We need the shade for a reading lamp: one that throws light down and hides the bulb.

Datum: its top face, with depths counted downward. There it is clamped between the rim of a metal cup above, 53 across, and a ring below, 57 across, on a lamp holder's M40 skirt that passes through. The bulb's globe is 60 across, centred 67 down, and ends at 97. Keep 10 mm of air round it.

When the light is lowered, a ball on the lamp's pole passes 118 from your axis, so stay clear of that. People aim the lamp by your lower edge, with up to about 8 N. The whole head should be light, since it hangs on a friction joint; 0.35 kg is the limit for you. Dry rooms, bulbs up to 60 W, 20,000 a year.

I draw it from 0.5 mm DC01 steel sheet. At about 0.3 kg it stays inside the limit; 0.8 sheet would not.

The lip is 217 across, which leaves 9.5 to the pole's ball. The shade is 127 deep, so the bulb ends 30 inside the edge.

The top is a flat with a 41.5 hole for the skirt, wide enough to seat both the cup's rim and the 57 ring. Below it come two steps, 81 and 88 across, then a large curve out to 210. Each step is wider than the one above, so the piece leaves its punch, and the steps stiffen the neck where the hand's push arrives. The depth calls for several draws, with an anneal between.

The last 2 mm turn outward. That lip stiffens the thin edge that people hold. It is trimmed and brushed, which rounds the cut edge less than a rolled bead would, but saves an operation.

Outside it is painted dark grey, and inside white, to send the light down.

The part in CadQuery (millimetres):

```python
"""Shade."""

import cadquery as cq

SHADE_T, SHADE_D, SHADE_H, SHADE_LIP_D = 0.5, 210, 127, 217
SHADE_STEPS = (81, 14), (88, 34)  # diameter and depth
SHADE_HOLE = 41.5  # for a holder's M40x2.5 skirt


def section(*corners):
    """Half section of a round piece, through corners (r, z) or (r, z, fillet radius)."""
    points = [c[:2] for c in corners]
    half = cq.Sketch().polygon(points + points[:1])
    for r, z, radius in (c for c in corners if len(c) == 3):
        half = half.reset().vertices(cq.selectors.NearestToPointSelector((r, z, 0))).fillet(radius)
    return half.reset()


def shade_form():
    (upper, step), (lower, neck) = [(d / 2, -depth) for d, depth in SHADE_STEPS]
    r = SHADE_D / 2
    steps = (upper, 0, 2.5), (upper, step + 0.5, 1.5), (lower, step - 1, 2.1), (lower, neck, 4)
    return section((0, 0), *steps, (r, -59.5, 94), (r, 2 - SHADE_H, 2), (SHADE_LIP_D / 2, -SHADE_H), (0, -SHADE_H))


def shell(form, thickness):
    """A round sheet piece with this outside, open below."""
    piece = cq.Workplane("XZ").placeSketch(form).revolve(360, (0, 0, 0), (0, 1, 0))
    return piece.faces("<Z").shell(-thickness)


shade = shell(shade_form(), SHADE_T).faces(">Z").workplane(origin=(0, 0, 0)).hole(SHADE_HOLE)

result = shade
```
